- Houses the upper of two stacked motors in a vacuum robot; its floor carries the lower motor's shaft. Heights are from its underside.
- Below: housing with 170 bore, 4 mm dowel at 135°. Above: flange at 45 with 169.96 spigot, dowel at 225°; it carries the upper motor's shaft, through which the lower one runs. Eight M6 bolts pass through, 12.5° either side of 0/90/180/270°. Bolts and dowels at radius 90.5.
- Bearing pair 66 × 16, top at 2.5, held from below by a ring with six M3 on a 77 circle. The lower motor's rotor turns round this seat: bore 92, top at −6.5.
- Lower vacuum sleeve hangs from −1.5: bore 114, flange 144, six M3 on a 134 circle. Upper sleeve's foot stops at 5.3, on a 104 × 3 O-ring.
- Stator frame sits at 10, four M5 at radius 90.5 on 0/90/180/270°. Coils, 144 across, reach down to 7. Lead block 77 wide at −45°.
- 12 N m peak, 200 N sideways on the bearings. Vacuum inside the sleeves. 300 a year.

The lower shaft, its sleeve and the housing below must share one axis, so I turn the 66 mm bearing seat, the 113.9 sleeve pilot and the 169.96 spigot in one chucking, from 6061. The upper shaft must share that axis too: its flange sits in the 170 bore, which is turned from above, so for that I clock the housing true on the 62.5 hole over the seat, cut in the first chucking. The seat hangs below the floor in an 88 mm boss, which has room for the M3 threads on the 77 circle and stands 2 mm clear of the rotor round it.

The wall runs from 170 to 192, leaving 2.2 mm either side of the 6.6 bolt holes. Inside 146 the floor drops to 5, which is 2 under the coils. The foot's O-ring lies in a groove 2.05 deep; with the foot at 5.3 it has 2.35 of height, so the 3 mm cord is squeezed 22%.

Windows are 25 wide at the stator's bolts and 83 at the lead block, open at the top so the mill cuts them straight down. The lower dowel enters a radial slot: it clocks the housing, and the spigot alone centres it.

CAD program (build123d, mm):

```python
"""Upper housing."""

import math
from build123d import *

LEAD, BREAK = 0.5, 0.3  # lead-in chamfer, broken edge
SLIP = 0.04
PILOT = 0.1
DOWEL_FIT = 0.02  # a dowel is this tight in one piece and this free in the other
PITCH = {2: 0.4, 3: 0.5, 4: 0.7, 5: 0.8, 6: 1.0}
CLEAR = {2: 2.4, 3: 3.4, 4: 4.5, 5: 5.5, 6: 6.6}
RUN_OUT = 3  # pitches of core hole under a blind thread


def polar(radius, angles, centre=(0, 0)):
    return [(centre[0] + radius * math.cos(math.radians(a)), centre[1] + radius * math.sin(math.radians(a))) for a in angles]


def ring(radius, count, start=0, centre=(0, 0)):
    return polar(radius, [start + k * 360 / count for k in range(count)], centre)


TIER = 45
BAND_D, WALL_D, ROOM_D = 204, 192, 170
FLOOR, CONE_TOP = 10, 17
WINDOW_W, WINDOW_ANGLES = 25, (0, 90, 180, 270)
LEAD_WINDOW_W, LEAD_ANGLE = 83, -45
BOLT_R = 90.5
LUG_SPOTS = polar(BOLT_R, WINDOW_ANGLES)
WELL_D, WELL_Z = 146, 5  # room for the lower end windings
CEILING = TIER - 1.5  # the face that a sleeve hangs from
TIER_SPIGOT_Z = TIER - 4  # end of the spigot that enters a tier from above; it centres the two spindles within 0.05
TIE_SPOTS = polar(BOLT_R, [a + s for a in WINDOW_ANGLES for s in (-12.5, 12.5)])
LOWER_PIN_SPOT, UPPER_PIN_SPOT, CLOCK_PIN = polar(BOLT_R, [135]), polar(BOLT_R, [225]), (4, 10)  # a dowel on top of each tier
SLOT_TRAVEL = 2  # a dowel that only clocks a piece enters a slot that is this much longer than wide
SLEEVE_BORE = 114
SLEEVE_SPOTS = ring(67, 6)
SLEEVE_PILOT_H = 4
FOOT_GROOVE_D = 106
FOOT_GROOVE_W = 4
FOOT_GROOVE_H = 2.05
MAIN_BEARING = JOURNAL_D, BEARING_D, BEARING_W = 50, 66, 8
BEARING_Z = 31.5
BEARING_TOP = BEARING_Z + 2 * BEARING_W
OUTER_LAND_D = 62.5
BOSS_D = 88
BOSS_Z = 30.5
RETAINER_SPOTS, RETAINER_TAP = ring(38.5, 6), (3, 7.5)


def outline(points):
    """A turned profile, given as (diameter, z) or (diameter, z, chamfer), as (radius, z) with the chamfers cut."""
    corners, out = [Vector(p[0] / 2, p[1]) for p in points], []
    for k, (p, corner) in enumerate(zip(points, corners)):
        sides = (corners[k - 1], corners[(k + 1) % len(corners)])
        out += [corner + (side - corner).normalized() * p[2] for side in sides] if len(p) > 2 else [corner]
    return [(v.X, v.Y) for v in out]


def section(points):
    return Face(Wire.make_polygon([(r, 0, z) for r, z in outline(points)]))


def annulus(bore, outer, z0, z1, edge=0.0):
    return [(d, z, edge) if edge else (d, z) for d, z in ((bore, z0), (outer, z0), (outer, z1), (bore, z1))]


def tangents(discs):
    """The straight sides round discs (x, y, radius) that are listed anticlockwise."""
    sides = []
    for (x0, y0, r0), (x1, y1, r1) in zip(discs, discs[1:] + discs[:1]):
        normal = math.degrees(math.atan2(y1 - y0, x1 - x0) - math.acos((r0 - r1) / math.hypot(x1 - x0, y1 - y0)))
        sides.append((*polar(r0, [normal], (x0, y0)), *polar(r1, [normal], (x1, y1))))
    return sides


def plan(discs):
    """The sketch of a plate: the discs and the straight sides between them."""
    sides = tangents(discs)
    with BuildSketch() as sketch:
        with BuildLine():
            for (a, b), (c, _) in zip(sides, sides[1:] + sides[:1]):
                side = Line(a, b)
                TangentArc(b, c, tangent=side % 1)
        make_face()
    return sketch.sketch


def downward(z, spots=((0, 0),)):
    return Locations(*[(x, y, z) for x, y in spots])


def upward(z, spots=((0, 0),)):
    return Locations(*[Location((x, y, z), (180, 0, 0)) for x, y in spots])


def point_depth(d):
    return d / 2 / math.tan(math.radians(59))


class RoundCut(BasePartObject):
    """A hole along -z, by the (diameter, z) of its wall."""

    def __init__(self, wall):
        ends = [(0, wall[-1][1])] * (wall[-1][0] > 0) + [(0, wall[0][1])]
        super().__init__(Solid.revolve(section(wall + ends), 360, Axis.Z), mode=Mode.SUBTRACT)


class Bore(RoundCut):
    def __init__(self, d, depth, lead=0.0):
        super().__init__(([(d + 2 * lead, 0), (d, -lead)] if lead else [(d, 0)]) + [(d, -depth)])


class TappedHole(RoundCut):
    def __init__(self, d, depth):
        core, drilled = d - PITCH[d], depth + RUN_OUT * PITCH[d]
        super().__init__([(d, 0), (d, -depth), (core, -depth), (core, -drilled), (0, -drilled - point_depth(core))])


def dowel_depth(pin, seated=None):
    """A reamed hole takes half of its pin, unless told otherwise."""
    return seated or pin[1] / 2 + 0.5


def dowel_bore(pin, seated=None):
    return round(pin[0] + (-DOWEL_FIT if seated else DOWEL_FIT), 2)


class DowelHole(RoundCut):
    def __init__(self, pin, seated=None):
        d, core, depth = dowel_bore(pin, seated), pin[0] - 0.2, dowel_depth(pin, seated)
        super().__init__([(d, 0), (d, -depth), (core, -depth), (core, -depth - 1), (0, -depth - 1 - point_depth(core))])


def slot(width, angle):
    """The sketch of a cut from the axis outward, through a tier's wall."""
    return Rot(0, 0, angle) * Pos(BAND_D / 2, 0) * Face.make_rect(BAND_D, width)


def dowel_slot(spot, toward, width):
    """The discs of a dowel's slot, which points at what centres the piece."""
    angle = math.degrees(math.atan2(toward[1] - spot[1], toward[0] - spot[0]))
    return [(x, y, width / 2) for x, y in ring(SLOT_TRAVEL / 2, 2, angle, spot)]


WINDOWS = [(WINDOW_W, a) for a in WINDOW_ANGLES] + [(LEAD_WINDOW_W, LEAD_ANGLE)]
FOOT_GROOVE = annulus(FOOT_GROOVE_D, FOOT_GROOVE_D + 2 * FOOT_GROOVE_W, WELL_Z - FOOT_GROOVE_H, WELL_Z)
SLEEVE_PILOT_D = SLEEVE_BORE - PILOT
SLEEVE_RECESS = annulus(SLEEVE_PILOT_D, WELL_D, TIER_SPIGOT_Z - TIER, CEILING - TIER)
LOWER_PIN_SLOT, UPPER_PIN_SLOT = (dowel_slot(spot, (0, 0), dowel_bore(CLOCK_PIN)) for spot in LOWER_PIN_SPOT + UPPER_PIN_SPOT)
TIER_WALL = [(BAND_D, 0, LEAD), (BAND_D, FLOOR), (WALL_D, CONE_TOP), (WALL_D, TIER, BREAK), (ROOM_D, TIER, LEAD),
             (ROOM_D, FLOOR), (WELL_D, FLOOR, LEAD), (WELL_D, WELL_Z)]
TIER_CEILING = [(d, z - TIER, *edge) for d, z, *edge in [
    (OUTER_LAND_D, BEARING_TOP), (BEARING_D, BEARING_TOP), (BEARING_D, BOSS_Z, LEAD), (BOSS_D, BOSS_Z, LEAD),
    (BOSS_D, CEILING - SLEEVE_PILOT_H), (SLEEVE_PILOT_D, CEILING - SLEEVE_PILOT_H, LEAD), (SLEEVE_PILOT_D, TIER_SPIGOT_Z),
    (ROOM_D - SLIP, TIER_SPIGOT_Z, LEAD), (ROOM_D - SLIP, TIER)]]
UPPER_HOUSING = TIER_WALL + [(OUTER_LAND_D, WELL_Z, BREAK)] + TIER_CEILING

with BuildPart() as housing:
    revolve(section(UPPER_HOUSING), Axis.Z)
    for width, angle in WINDOWS:
        extrude(Pos(0, 0, FLOOR) * slot(width, angle), TIER, mode=Mode.SUBTRACT)
    revolve(section(FOOT_GROOVE), Axis.Z, mode=Mode.SUBTRACT)
    revolve(section(SLEEVE_RECESS), Axis.Z, mode=Mode.SUBTRACT)
    with downward(FLOOR, LUG_SPOTS):
        Bore(CLEAR[5], FLOOR)
    with downward(TIER, TIE_SPOTS):
        Bore(CLEAR[6], TIER)
    with downward(WELL_Z, SLEEVE_SPOTS):
        Bore(3, WELL_Z + TIER - CEILING)
    with upward(BOSS_Z - TIER, RETAINER_SPOTS):
        TappedHole(*RETAINER_TAP)
    with downward(TIER, UPPER_PIN_SPOT):
        DowelHole(CLOCK_PIN, CLOCK_PIN[1] / 2)
    extrude(plan(LOWER_PIN_SLOT), dowel_depth(CLOCK_PIN), mode=Mode.SUBTRACT)

result = housing.part
```
